- 400,000 a year, for a small four-rotor drone. This propeller turns clockwise seen from above and blows downward.
- It sits straight on a motor shaft 1.0 mm in diameter, which stands 5.0 mm out of the motor's front face (z = 0). The motor's bush stands 0.5 mm proud of that face and must not be rubbed.
- Target: about 27 g of lift at 21,500 rpm for 1.6 mN m. A stalled motor gives 3.8 mN m.
- The next rotor's axis is 85 mm away, and its propeller is of the same size. That one turns anticlockwise, has the same colour and fits the same shaft.
- It hits walls and furniture. It should bend rather than break, and not cut skin.
- Users pull it off and press on a new one without tools.

Knocks decide the material: PP bends and springs back. Hub and two blades are one moulding, 66 mm across, which leaves 19 mm to the next propeller's tips.

At 21,500 rpm the spin pulls on a blade's root with about 900 x 2251² x 0.033² / 2 = 2.5 MPa, which is low for PP.

The blades twist from about 24 degrees at the hub to 7 at the tip, since the tip moves faster. The chord is widest, 7.5 mm, near mid-blade. The sections are aerofoils 0.85 to 0.9 mm thick over most of the span, full enough for the melt to reach the tip, with a 0.2 mm trailing edge.

The hub is 4.6 mm across. Three flats round a 0.9 mm circle grip the 1 mm shaft; they give way more easily than a full round bore would. The bore is 4.2 mm deep, so the shaft's end stops the hub 0.3 mm above the bush. The grip at 3.8 mN m is to be tested.

Without a mark, users could hardly tell this propeller from the anticlockwise one. A user who swaps them gets a rotor that blows upward, and the drone tips over at take-off. So each blade has a raised C on its top near the hub, 2 mm high and 0.2 mm proud. An A of the same size is asked of the anticlockwise propeller's designer. The new propeller must bear the same letter as the one pulled off, or as the one diagonally across.

The part in CadQuery (millimetres):

```python
"""Clockwise propeller. Here z = 0 is the hub's underside, 0.8 above the motor's front face; MOTOR_TOP and HUB_Z are heights in the whole drone."""

import math
import cadquery as cq

MOTOR_TOP = 26.5
SHAFT_OUT = 5
HUB_D, HUB_Z, HUB_H = 4.6, 27.3, 6.7
HUB_BORE, HUB_GRIP = 1.08, 0.9  # the bore, and the circle inside its three flats
HUB_DEPTH = MOTOR_TOP + SHAFT_OUT - HUB_Z  # the shaft's end sets the hub 0.3 over the motor's bush
BLADE = [(0, 2.1, 5.4, -2.1, 3, 1.1), (2.5, 2.4, 5.5, -2.8, 3.2, 1.05), (6, 3, 5.5, -3.3, 3.2, 0.95), (11, 3.6, 5.4, -3.5, 3.3, 0.9),
         (16, 3.8, 5.3, -3.5, 3.4, 0.9), (21, 3.8, 5.1, -3.1, 3.6, 0.9), (26, 3.4, 4.9, -2.5, 3.9, 0.85), (30, 2.9, 4.8, -1.9, 4.1, 0.85), (33.4, 2.2, 4.7, -1.2, 4.3, 0.85)]
AEROFOIL = [(0, 0), (0.015, 0.3), (0.06, 0.62), (0.15, 0.9), (0.3, 1), (0.6, 0.97), (0.8, 0.76), (0.92, 0.4), (1, 0)]
TRAILING_EDGE, CAMBER, PROPELLER_R = 0.2, 0.25, 33
LETTER_H = 0.2  # it stands this proud of the blade's top
HAND = (1, -1)


def camber_line(row, share):
    """A point of a blade section's middle line, at a share of its chord from the nose."""
    r, lead_u, lead_z, trail_u, trail_z, _ = row
    return cq.Vector(r, lead_u + (trail_u - lead_u) * share, lead_z + (trail_z - lead_z) * share + 4 * CAMBER * share * (1 - share))


def blade_section(row):
    """An aerofoil, from its thin trailing edge round its nose and back."""
    half = lambda share, full: cq.Vector(0, 0, (row[-1] * full + TRAILING_EDGE * share ** 3) / 2)
    top, bottom = ([camber_line(row, share) + half(share, full) * side for share, full in AEROFOIL] for side in HAND)
    run = [math.sqrt(share) for share, _ in AEROFOIL]
    skin = cq.Edge.makeSpline([*top[::-1], *bottom[1:]], parameters=[*(-t for t in run[::-1]), *run[1:]])
    return cq.Wire.assembleEdges([skin, cq.Edge.makeLine(bottom[-1], top[-1])])


def opposite(body):
    """The same body on the other blade."""
    return body.rotate((0, 0, 0), (0, 0, 1), 180)


# BLADE describes an anticlockwise blade, so it is mirrored once its tip is trimmed
tip = (
    cq.Workplane("XY")
    .polyline([(-1, -6), (PROPELLER_R - 4.5, -6), (PROPELLER_R, -0.6), (PROPELLER_R, 1.7), (PROPELLER_R - 4.5, 6), (-1, 6)])
    .close()
    .extrude(HUB_H)
    .edges("|Z")
    .fillet(0.9)
)
blade = cq.Workplane(obj=cq.Solid.makeLoft([blade_section(row) for row in BLADE])).intersect(tip).mirror("XZ")

r, bore = HUB_D / 2, HUB_BORE / 2 + 0.02
hub = (
    cq.Workplane("XZ")
    .moveTo(r, HUB_H - 1)
    .lineTo(r, 2.9)
    .lineTo(r - 0.1, 0)
    .lineTo(bore + 0.2, 0)
    .lineTo(bore, 0.3)
    .lineTo(0, 0.3)
    .lineTo(0, HUB_H)
    .lineTo(0.7, HUB_H)
    .lineTo(0.8, HUB_H - 0.1)
    .lineTo(0.9, HUB_H)
    .lineTo(r - 1, HUB_H)
    .threePointArc((r - 1 + math.sqrt(0.5), HUB_H - 1 + math.sqrt(0.5)), (r, HUB_H - 1))
    .close()
    .revolve(360, (0, 0, 0), (0, 1, 0))
)

shaft_hole = (
    cq.Workplane("XY")
    .circle(HUB_BORE / 2)
    .extrude(HUB_DEPTH)
    .intersect(cq.Workplane("XY").polygon(3, HUB_GRIP / math.cos(math.pi / 3)).extrude(HUB_DEPTH))
)

plain = hub.union(blade).union(opposite(blade)).cut(shaft_hole)

# C for clockwise
letter_c = (
    cq.Workplane("XY")
    .moveTo(4.8, -1)
    .lineTo(4.8, -0.6)
    .lineTo(4, -0.6)
    .tangentArcPoint((3.8, -0.4), relative=False)
    .lineTo(3.8, 0.4)
    .tangentArcPoint((4, 0.6), relative=False)
    .lineTo(4.8, 0.6)
    .lineTo(4.8, 1)
    .lineTo(4, 1)
    .tangentArcPoint((3.4, 0.4), relative=False)
    .lineTo(3.4, -0.4)
    .tangentArcPoint((4, -1), relative=False)
    .close()
    .extrude(HUB_H)
)

# cut from a raised copy of the blade, so that it follows the blade's top
letter = blade.translate((0, 0, LETTER_H)).intersect(letter_c)

# one on each blade keeps the balance
result = plain.union(letter).union(opposite(letter))
```
